Four cranks raise and lower a mower's cutting deck; this is the left-hand pattern. Take its pivot as datum, x forward and z up, in mm, with the deck near the top of its travel.

- Pivot: a pin with a 14 mm seat, 7 mm long, comes from outside. An M8 countersunk screw draws it in from inside.
- Push bar: a 12 mm pin in a 14 mm bush at −35.3/123.0. The bar's walls stand 12 mm apart, one on each side of the crank.
- Deck: a 20 mm pin at −234.1/20.5, put in from the inner face and plug-welded from the outer.

The deck's edge passes 2 mm from the inner face. The crank swings 48.5°.

If the deck jams, the bar can push 3,000 N on one crank. On a bank the deck also pushes 160 N sideways at its pin. Outdoors, 800 a year.

Both arms lie in one plane, so a flat plate does the job. I choose 10 mm S355, laser-cut, with the holes drilled and reamed. It leaves 1 mm on each side between the bar's walls.

A jammed deck puts 3,000 N × 128 mm = 384 N m on the upper arm. Across the pivot hole, a 40 mm wide section gives about 150 MPa, without counting the other arm's metal. The sideways 160 N bend the plate the weak way: 160 × 235 mm over 433 mm³ is 87 MPa.

On the upper arm the outline follows the moment. It is 40 mm wide round the pivot, 24 mm at the bar and 38 mm at the deck pin, with straight flanks between. The long arm hardly narrows, so that 9 mm of metal stays round its 20 mm hole. A 15 mm radius eases the corner between the arms.

The pivot hole is countersunk on the inner face, since a raised screw head would foul the deck's edge.

The part in OpenSCAD (millimetres):

```openscad
// Bell crank left. The pivot is the origin; x points forward, y up and z inward, from the outer face at z = 0 to the inner face at z = 10.

$fn = 96;
eps = 0.01;

UPPER_ARM = 128;
UPPER_LEAN = 16;
LONG_ARM = 235;
LONG_RISE = 5;  // the crank's swing gives a cutting height of 13 to 202
UPPER_PIN = [-UPPER_ARM * sin(UPPER_LEAN), UPPER_ARM * cos(UPPER_LEAN)];
LONG_PIN = [-LONG_ARM * cos(LONG_RISE), LONG_ARM * sin(LONG_RISE)];
CRANK_T = 10;
CRANK_HUB_R = 20;
CRANK_TOP_R = 12;
CRANK_END_R = 19;
CRANK_FILLET_R = 15;
PIVOT_SEAT_D = 14;
COUNTERSINK = 17.92;  // ISO 10642 M8
BAR_BUSH_D = 14;
HANGER_PIN_D = 20;

inner = CRANK_T;

// An arm from the hub to a pin, with radius r round the pin.
module arm(pin, r) {
    hull() {
        circle(CRANK_HUB_R);
        translate(pin) circle(r);
    }
}

module plan() {
    // rounds the inner corner between the arms
    offset(r = -CRANK_FILLET_R) offset(delta = CRANK_FILLET_R) {
        arm(UPPER_PIN, CRANK_TOP_R);
        arm(LONG_PIN, CRANK_END_R);
    }
}

module hole(d) {
    translate([0, 0, -eps]) cylinder(h = CRANK_T + 2 * eps, d = d);
}

// A 90 degree countersink, open at the inner face.
module countersink_hole(d, sink_d) {
    depth = (sink_d - d) / 2;
    hole(d);
    translate([0, 0, inner - depth])
        cylinder(h = depth + eps, r1 = d / 2, r2 = sink_d / 2 + eps);
}

difference() {
    linear_extrude(CRANK_T) plan();
    translate(UPPER_PIN) hole(BAR_BUSH_D);
    translate(LONG_PIN) hole(HANGER_PIN_D);
    countersink_hole(PIVOT_SEAT_D, COUNTERSINK);
}
```
